Design the nose that carries the disposable tip and houses the piston in each channel of a pipette. Heights are from its lower end.

1. The polypropylene tip has a 5.2 mm mouth, narrowing 0.07 mm per mm for 10 mm. Its mouth seats at 7. It must seal, strip with at most 4 N and bear a 10 N push.
2. A 3.2 mm piston moves its end between 26 and 10.5 without touching. Keep the air round it small.
3. A rubber seal's 5.9 mm heel lies from 30.6 to 32.2, under a 5.94 mm ring whose flange starts at 34.2. The seal's 4.9 mm lip hangs free down to 28.4.
4. Two ribs hold it, in a 5.81 mm hole up to 27.2 and a 7.52 mm hole round 33.
5. An ejector's 5.8 mm hole slides over it below 17.
6. Pitch 9 mm; 160,000 a year.
7. Steam at 121 °C, ethanol, sample vapour.

A cone matching the tip's taper would grip along the whole 7 mm and be hard to strip. This one is 4.75 mm at the nose, steps to 4.9 mm at height 4 and rises to 5.24 mm at height 7. It presses the 5.2 mm mouth by 0.04 mm, over the last 0.9 mm only. The nose has 0.016 mm of play and just steadies the tip. At an estimated 19 N of grip and a friction of 0.25, stripping takes 19 × (0.25 − 0.057) = 3.7 N, still to be tested.

The piston's bore tapers from 3.74 to 3.4 mm, leaving 0.1 to 0.3 mm of air a side. Above it are a wider pocket for the seal's lip and a ledge for its heel. The 7.6 mm head rests on the lower rib.

PVDF keeps its shape in steam and resists ethanol. The cone is injection moulded along its axis, so no parting line crosses the sealing flank.

CAD program (build123d, mm):

```python
"""Tip cone."""

from build123d import *

TIP_D, TIP_TAPER, TIP_L, TIP_SEAT = 4.75, 0.07, 10, 7  # tip cone 200
NOSE_L = 4
NOSE_LEAD, STEP_D = 0.8, 4.9
CONE_D, CONE_L, GLAND_D, GLAND_X = 5.75, 34, 7.6, 27.2
SEAL_X = 30.6
SEAL_BORE = 6
LIP_L = 2.2
HEEL_R = 2.45


def outline(points, plane=Plane.XY):
    clockwise = sum((b[0] - a[0]) * (b[1] + a[1]) for a, b in zip(points, [*points[1:], points[0]])) > 0
    with BuildSketch(plane) as sketch:
        Polygon(*(points[::-1] if clockwise else points), align=None)
    return sketch.sketch


def turned(points, mode=Mode.ADD):
    """Revolves (radius, z) about z."""
    return revolve(outline(points, Plane.XZ), Axis.Z, mode=mode)


with BuildPart() as cone:
    nose, gland, seat = TIP_D / 2, GLAND_D / 2, SEAL_BORE / 2
    turned([(1.15, 0), (nose - 0.2, 0), (nose, NOSE_LEAD), (nose + 0.04, NOSE_L - 0.3), (STEP_D / 2, NOSE_L),
            *((nose + TIP_TAPER * x / 2, x) for x in (TIP_SEAT, TIP_L)),
            (CONE_D / 2, GLAND_X), (gland, GLAND_X), (gland - 0.08, CONE_L), (seat + 0.05, CONE_L), (seat, SEAL_X),
            (HEEL_R + 0.08, SEAL_X), (HEEL_R + 0.05, SEAL_X - LIP_L - 0.4), (1.87, SEAL_X - LIP_L - 0.8), (1.7, 9.3), (1.05, 8.3)])

result = cone.part
```
